Hold a wheel motor inside a hollow wheel and take the wheel's load, up to 100 N, past the motor's shaft. Along the axle, distances count from the robot's middle; the axle lies 22 mm above the glass. The motor is 25 mm in diameter, with its face at 85, a 10 mm pilot 2.5 long and two M3 holes 19 apart. A ball bearing of 30 mm bore, 4 wide, is centred at 80.5, and the wheel's web begins at 90.5. Inboard of the wheel stands a wall of the case, from 59.4 to 61.5, with an opening of 32.3 mm round the axle. The support is a steel bridge: tabs at height 14.2 with 2.9 mm thread-forming screws at 55.2, 18.8 to either side of the axle, and narrow horns from 31 to 35, 12.8 to 14 to either side, at height 14.45. The robot has two such drives, so 40,000 are needed a year.

The piece must be stiff, carry a bearing fit and reach round the motor, so I die-cast it in A380, then turn the bearing seat and drill the lugs. It is a cup, 32 mm outside, with a 2.5 mm end wall for the motor's pilot and screws. The bore opens inward by 1.7 degrees so that the core draws; it is 25.3 mm at the motor's face. The seat has a shoulder at 78.5 that locates the bearing.

Two lugs, 4.6 mm thick, sit on the bridge's tabs. On lugs alone the wheel's load would pry at the screws over about 4 mm. I run a heel from each lug inboard to the horns, which makes the lever 20.2 mm and the pull about 113 N a screw. Each heel carries 63 N, 16 mm from its root, on about 4.8 x 4.5 mm: some 60 N/mm², well within the alloy.

The model, in FreeCAD:

```python
"""Motor bracket."""

import math

import FreeCAD as App
import Part
from FreeCAD import Vector

DRAFT = 0.6
CLEAR_D = 3.2
WHEEL_D = 44
AXLE_Z = WHEEL_D / 2
BEARING_BORE = 30
BEARING_IN = 78.5
MOTOR_FACE = 85
MOTOR_D = 25
MOTOR_HOLES = 19
MOTOR_PILOT_D = 10
CUP_IN, CUP_PARTING, CUP_OUT, CUP_D = 52, 59.3, 87.5, 32
LUG_AT, LUG_IN, LUG_Y, LUG_T = (55.2, 18.8), 51, 22, 4.6
HEEL_IN = 30.5
HEEL_Y = (12.5, 17.5)
BRIDGE_T = 1.2
BRIDGE_TAB_Z = 13
LUG_Z = BRIDGE_TAB_Z + BRIDGE_T


def lean(height, angle=DRAFT):
    return abs(height) * math.tan(math.radians(angle))


def pad(x0, x1, y0, y1, z0, z1):
    """A block from z0 down to z1; it narrows on the way by the draft."""
    d = lean(z1 - z0)
    wedge = Part.makeWedge(x0, -z0, y0, y0 + d, x0 + d, x1, -z1, y1, y1 - d, x1 - d)
    return wedge.rotated(Vector(0, 0, 0), Vector(1, 0, 0), -90)


def turned(*profile):
    """Revolves a profile of (radius, z) about Z."""
    points = [Vector(r, 0, z) for r, z in profile]
    face = Part.Face(Part.makePolygon(points + points[:1]))
    return face.revolve(Vector(0, 0, 0), Vector(0, 0, 1), 360)


def bearing_seat_profile():
    seat = BEARING_BORE / 2 + 0.004  # k6
    return [(CUP_D / 2 - 0.3, BEARING_IN), (seat, BEARING_IN), (seat, CUP_OUT - 3), (seat - 0.5, CUP_OUT - 2), (seat - 0.6, CUP_OUT)]


def bracket_casting():
    """The cup that holds a wheel motor, along Z; its lugs lie toward +X, which is the glass."""
    collar, bore = CUP_D / 2, MOTOR_D / 2 + 0.15
    cup = turned((0, CUP_IN), (collar - 0.7, CUP_IN), (collar - 0.45, CUP_PARTING), (collar, CUP_PARTING), *bearing_seat_profile(), (0, CUP_OUT))

    x0, x1 = AXLE_Z - LUG_Z - LUG_T - 0.1, AXLE_Z - LUG_Z
    lug = pad(x0, x1, HEEL_Y[0], LUG_Y, CUP_PARTING, LUG_IN)
    heel = pad(x0, x1, HEEL_Y[0], HEEL_Y[1], CUP_PARTING, HEEL_IN)
    lug = lug.fuse(heel).removeSplitter()
    cup = cup.multiFuse([lug, lug.mirror(Vector(0, 0, 0), Vector(0, 1, 0))]).removeSplitter()

    depth = MOTOR_FACE - HEEL_IN
    cup = cup.cut(Part.makeCone(bore + lean(depth, 1.7), bore, depth, Vector(0, 0, HEEL_IN)))
    rim = [e for e in cup.Edges if isinstance(e.Curve, Part.Circle) and abs(e.CenterOfMass.z - MOTOR_FACE) < 0.01]
    cup = cup.makeFillet(0.6, rim)

    floor = CUP_OUT - MOTOR_FACE
    cup = cup.cut(Part.makeCylinder((MOTOR_PILOT_D + 0.15) / 2, floor, Vector(0, 0, MOTOR_FACE)))
    for side in (1, -1):
        cup = cup.cut(Part.makeCylinder(CLEAR_D / 2, floor, Vector(0, side * MOTOR_HOLES / 2, MOTOR_FACE)))
    return cup


def make_motor_bracket():
    bracket = bracket_casting()
    for side in (1, -1):
        start = Vector(AXLE_Z - LUG_Z - LUG_T * 1.5, side * LUG_AT[1], LUG_AT[0])
        bracket = bracket.cut(Part.makeCylinder(CLEAR_D / 2, 2 * LUG_T, start, Vector(1, 0, 0)))
    return bracket


result = make_motor_bracket()
Part.show(result)
```
